Two beams run lengthwise under a mobile robot's equipment bay, and a crossbar ties them at each end, so two are needed a year. Measured across from the robot's middle, the beams are centred at ±240 mm and are 90 mm wide. Their tops have 6.2 mm T-slots for M6 nuts at ±210, ±240 and ±270. Between the bay's posts and the capped beam ends there is 30 mm of length, and a panel begins 37 mm above the beams. The bar at one end also carries a small laser scanner, whose place may change. People will take hold of the bar and push the robot by it.

The scanner may move, so the bar should accept a bracket anywhere along it: 30 x 30 mm slotted aluminium profile, which just fills the 30 mm between posts and beam ends. It is sawn to 600 mm, 15 mm beyond the beams on each side.

Four M6 screws go down through it at ±210 and ±270 mm, into the outer slots of both beams, so each joint has two screws 60 mm apart and holds the frame square. Their 14 mm counterbores are 9 mm deep, down to the slot's floor. There the heads press on the core; on the thin slot lips they would bend them. With washers they end below the top face. They block the top slot there, so nuts for a bracket on top go in before the screws, and slide only between the inner two at ±210 mm. The front slot stays open from end to end.

Hands touch the ends, so the sawn edges are broken by 0.25 mm, and the bar is left unpainted. The mouths of the four counterbores lie in the top face, where people take hold, and the cutter would leave them sharp, so they are broken by 0.25 mm too.

CAD program (build123d, mm):

```python
"""End rail: the crossbar. It lies along z, with z = 0 at the robot's middle, and +y is up."""

import math
from functools import cache
from build123d import *

CLEAR = {3: 3.4, 4: 4.5, 5: 5.5, 6: 6.6, 8: 9.0, 12: 13.0}
EDGE_BREAK, LIP_BREAK = 0.3, 0.25  # on cut edges that a hand meets, and on a sawn profile's thin lips
PROFILE = 30
PROFILE_CORE = 6.8
COUNTERBORE = 14
SLOT = [(3.1, 0), (3.1, 2.2), (8, 2.2), (8, 5), (4, 9)]  # half width, depth
SLOT_DEPTH = SLOT[-1][1]
END_RAIL = 600
END_RAIL_BOLTS = (210, 270)
Y = Vector(0, 1, 0)


def half_section(*corners):
    """A turned piece's half section from (radius, z) corners; a third number chamfers that corner."""
    points = []
    for k, corner in enumerate(corners):
        here = Vector(corner[:2])
        sides = (corners[k - 1], corners[(k + 1) % len(corners)]) if len(corner) > 2 else ()
        points += [here + (Vector(side[:2]) - here).normalized() * corner[2] for side in sides] or [here]
    return Face(Wire.make_polygon([(p.X, 0, p.Y) for p in points]))


def drill_point(d):
    return d / 2 / math.tan(math.radians(59))


@cache
def hole(d, depth):
    """A hole from z = 0 downward, that ends in the drill's point."""
    return Solid.revolve(half_section((0, 1), (d / 2, 1), (d / 2, -depth), (0, -depth - drill_point(d))), 360, Axis.Z)


def cut(tool, places):
    add([place * tool for place in places], mode=Mode.SUBTRACT)


def long_wires(face):
    """A plate's outline and windows, without its round holes."""
    return [wire for wire in face.wires() if len(wire.edges()) > 1]


def break_edges(piece, size=EDGE_BREAK):
    """A chamfer on both faces of a plate, or both ends of a profile, that look along z."""
    chamfer([edge for face in piece.faces().filter_by(Axis.Z) for wire in long_wires(face) for edge in wire.edges()], size)


def facing(point, way):
    """A place whose +z looks that way: where a screw or drill comes from."""
    return Plane(origin=point, z_dir=way).location


def cell_centres(cells):
    return [(k - (cells - 1) / 2) * PROFILE for k in range(cells)]


def profile_outline(cells):
    """30-series T-slot profile with 6.2 slots, counterclockwise; a third number is that corner's radius, which profile_bar drops for its own fillet."""
    points, half = [], (cells * PROFILE / 2, PROFILE / 2)
    slot = [(-x, depth) for x, depth in SLOT] + SLOT[::-1]
    for side in range(4):
        along, out = half[side % 2], half[1 - side % 2]
        edge = [(centre + x, depth - out) for centre in cell_centres(1 if side % 2 else cells) for x, depth in slot] + [(along, -out, 2)]
        for x, y, *radius in edge:
            point = Vector(x, y).rotate(Axis.Z, 90 * side)
            points.append((round(point.X, 3), round(point.Y, 3), *radius))
    return points


def profile_voids(cells):
    web = [(5, -12.8), (5, -9), (9, -4.5), (9, 4.5), (5, 9), (5, 12.8)]
    return [[(x + PROFILE / 2 + u, v) for u, v in web + [(-u, -v) for u, v in web]] for x in cell_centres(cells)[:-1]]


def profile_bar(cells, length):
    with BuildPart() as bar:
        with BuildSketch() as section:
            Polygon([point[:2] for point in profile_outline(cells)], align=None)
            fillet([corner for corner in section.vertices() if abs(corner.X) > cells * PROFILE / 2 - 0.01 and abs(corner.Y) > PROFILE / 2 - 0.01], 2)
            for void in profile_voids(cells):
                Polygon(void, align=None, mode=Mode.SUBTRACT)
            with Locations([(x, 0) for x in cell_centres(cells)]):
                Circle(PROFILE_CORE / 2, mode=Mode.SUBTRACT)
        extrude(amount=length / 2, both=True)
    return bar.part


END_RAIL_HOLES = [(CLEAR[6], [(0, side * x) for x in END_RAIL_BOLTS for side in (-1, 1)], 1)]


def cross_holes(rows):
    """Counterbored to the slot's floor, so that the heads bear on the core and not on the lips."""
    for d, points, face in rows:
        mouths = [facing((x, face * PROFILE / 2, z), Y * face) for x, z in points]
        cut(hole(d, PROFILE), mouths)
        cut(Solid.make_cylinder(COUNTERBORE / 2, PROFILE), [mouth * Pos(0, 0, -SLOT_DEPTH) for mouth in mouths])


with BuildPart() as rail:
    add(profile_bar(1, END_RAIL))
    break_edges(rail, LIP_BREAK)
    cross_holes(END_RAIL_HOLES)
    # A 90 degree countersink breaks the counterbores' mouths, where hands take hold
    broken = COUNTERBORE / 2 + LIP_BREAK
    cut(Solid.revolve(half_section((0, 1), (broken + 1, 1), (0, -broken)), 360, Axis.Z), [facing((0, PROFILE / 2, side * x), Y) for x in END_RAIL_BOLTS for side in (-1, 1)])

result = rail.part
```
